A robot's plastic shell rests on four points of its welded aluminium frame and is screwed down there from below. You design the piece that reaches out from the frame to each point. One design should serve all four.

The datum is the underside of the 20 mm square end tubes. The screw's axis lies 17 mm beyond the front tube's outer face, and 15 mm beyond the rear tube's. The shell's feet stand on your piece at the datum height; the front ones are 20 mm across. An M5 screw with a 15 mm washer comes up from below. The shell is formed plastic, so its feet may be 2 mm out of place in any direction.

Each point sees about 80 N up or down when someone pushes the shell's mast. Volume: 400 a year.

A flat plate welded under the tube is enough. It is laser-cut from 4 mm aluminium 6061, which welds to the frame, and tumbled to take off the edges.

The plate is 50 x 30 mm. Its hole is 13 mm from one end, so 37 mm remain on the other side. In front that covers the 17 mm reach and the tube's full 20 mm width; at the rear it passes the tube by 2 mm. The same piece therefore fits all four points.

The hole is 9 mm for an M5 screw, which lets the shell lie 2 mm off in any direction. The 15 mm washer still covers it.

At the front, 80 N x 17 mm is 1.4 N m at the tube's edge. The plate's section modulus there is 80 mm³, so the stress is only 17 MPa.

CAD program (OpenSCAD, mm):

```openscad
// Lug.

$fn = 96;

SKIN_SCREW_HOLE = 9;
LUG = [50, 30, 4];
LUG_HOLE = 13;

eps = 0.01;

difference() {
    translate([LUG_HOLE - LUG[0], -LUG[1] / 2, -LUG[2]])
        cube(LUG);
    translate([0, 0, -LUG[2] - eps])
        cylinder(d = SKIN_SCREW_HOLE, h = LUG[2] + 2 * eps);
}
```
